A spraying drone stands on four splayed legs. Design the piece that joins each leg to the frame.

- Frame: a horizontal plate. Datum: the point where the leg's axis meets its underside; outboard is positive.
- Leg: 16 mm tube, leaning 15 degrees, its foot outboard.
- Two M4 screws come down through the plate, 2.5 mm inboard of the datum and 5 mm to either side.
- An M4 bolt crosses the leg in the plane of its lean, 27 mm from the datum along the axis. It also holds a flat bar against the piece's outboard face.
- Just under the plate lies a thin plastic floor, its underside 4.4 mm down at the opening's outboard edge. The piece passes it through an opening 20 mm wide in the direction of lean and 27 mm long, centred 1.4 mm inboard.
- Hard landing: 137 N upward at the foot, 118 mm outboard.
- Outdoors, washed daily; 2,000 a year.

The flat bar and the bolt want flat faces, and the lean needs only one angled cut. I therefore saw the piece from 22 mm square 6061 bar, with a 15 degree mitre on top that lies flat against the plate. It is 42 mm long on the axis.

The full 22 mm won't pass the 20 mm opening. The top 9 mm is milled to a neck of 16 x 22 mm, by cutting back the outboard side only. The other three sides stay flush, so one milled step is enough. Square bar comes with sharp corners, so the piece's long edges, with the neck's two new ones, are also milled to a 3 mm radius.

The leg enters a 16.1 mm bore, 24 mm deep, and the cross bolt goes through both. Two M4 threads, 10.5 mm long, are tapped square to the mitre.

In the landing the neck pries about its outboard edge, which is 113 mm from the foot's load and 7.7 mm from the screws. That gives 137 x 113 = 15.5 N m, so each screw pulls about 1.0 kN. An M4 screw carries that with ample reserve.

CAD program (OpenSCAD, mm):

```openscad
// Leg socket. The origin is the datum; z runs up the leg's axis and x outboard, square to it, so the plate's underside lies tilted by 15 degrees.

$fn = 96;

eps = 0.2;
SIDES = [1, -1];
M = 4;
PITCH = 0.7;
CLEAR = 4.5;
LEG_D = 16;
LEG_LEAN = 15;
LEG_SOCKET_W = 22;
LEG_SOCKET_L = 42;
LEG_SOCKET_BORE = 24;
LEG_SOCKET_BOLT = 15;
LEG_SCREW_Y = 5;
LEG_SOCKET_R = 3;
LEG_NECK_W = 16;  // the neck passes through the plastic floor under the plate
LEG_NECK_L = 9;
LEG_SCREW_X = -2.5;

module rounded_rectangle(w, l, r, x = 0) {
    offset(r = r)
        translate([x, 0])
            square([w - 2 * r, l - 2 * r], center = true);
}

// A drilled hole with its point, from the origin up along z.
module drill(d, depth) {
    r = d / 2;
    rotate_extrude()
        polygon([[0, -eps], [r, -eps], [r, depth], [0, depth + r / tan(59)]]);
}

// A hole with `length` of thread, drilled `depth` deep.
module tapped(m, length, depth) {
    drill(m - PITCH, depth);
    translate([0, 0, -eps])
        cylinder(d = m, h = length + eps);
}

// Flush with the socket on three sides.
module leg_neck() {
    rounded_rectangle(LEG_NECK_W, LEG_SOCKET_W, LEG_SOCKET_R, (LEG_NECK_W - LEG_SOCKET_W) / 2);
}

difference() {
    union() {
        translate([0, 0, -LEG_SOCKET_L])
            linear_extrude(LEG_SOCKET_L - LEG_NECK_L)
                rounded_rectangle(LEG_SOCKET_W, LEG_SOCKET_W, LEG_SOCKET_R);
        translate([0, 0, -LEG_NECK_L])
            linear_extrude(2 * LEG_NECK_L)
                leg_neck();
    }

    // bore for the leg
    translate([0, 0, -LEG_SOCKET_L])
        drill(LEG_D + 0.1, LEG_SOCKET_BORE);

    // cross hole for the leg's bolt
    translate([LEG_SOCKET_W / 2, 0, LEG_SOCKET_BOLT - LEG_SOCKET_L])
        rotate([0, -90, 0])
            drill(CLEAR, LEG_SOCKET_W + 1);

    // the plate's underside and the screws square to it
    rotate([0, LEG_LEAN, 0]) {
        translate([-LEG_SOCKET_W, -LEG_SOCKET_W, 0])
            cube([2 * LEG_SOCKET_W, 2 * LEG_SOCKET_W, LEG_SOCKET_W]);
        for (side = SIDES)
            translate([LEG_SCREW_X, side * LEG_SCREW_Y, 0])
                rotate([180, 0, 0])
                    tapped(M, 10.5, 12);
    }
}
```
